The plastic body of a street sweeper hangs on thin steel brackets. The welded chassis needs holding points for their screws, ten on each machine.

1. Each bracket ends in a flat leg, 22 mm wide and 2 mm thick, with a slot for one M5 screw. The leg lies flat on the holding point.
2. On six points the screw stands 26 mm out from a side plate's face. On two it stands 26 mm from the plate's inner face, and the point lies against the plate's 4 mm edge.
3. On the last two the screw hangs 44 mm below a tube.
4. There is no access for a nut behind.
5. Someone leaning on the body puts 200 N on a screw, square to the leg's face.
6. 3,000 a year, outdoors; one shape for all places is wanted.

Two stand-offs, 26 and 44 mm, can share one piece if the hole is off centre: 26 + 44 gives a tab 70 mm long, which is welded on by whichever end suits. That saves a second part number, and sorting at the welding bench.

The tab is 30 mm wide, so the 22 mm leg lies fully on it. I laser-cut it from 5 mm S235 and tap the hole M5; 5 mm gives six turns of thread, so no nut is needed. It is powder-coated with the frame.

The worst bending is at the 44 mm end: 200 × 44 = 8.8 N m on a 30 × 5 mm section, or 70 N/mm².

CAD program (CadQuery, mm):

```python
"""Shell tab."""

import cadquery as cq

TAB_L = 70
TAB_W = 30
TAB_T = 5
TAB_HOLE = 26


def shell_tab(length):
    """Welded on where a shell bracket needs a hold; its origin is the tapped hole."""
    return (
        cq.Workplane("XY")
        .center(length / 2 - TAB_HOLE, 0)
        .rect(length, TAB_W)
        .center(TAB_HOLE - length / 2, 0)
        .circle(5 / 2)
        .extrude(TAB_T)
    )


result = shell_tab(TAB_L)
```
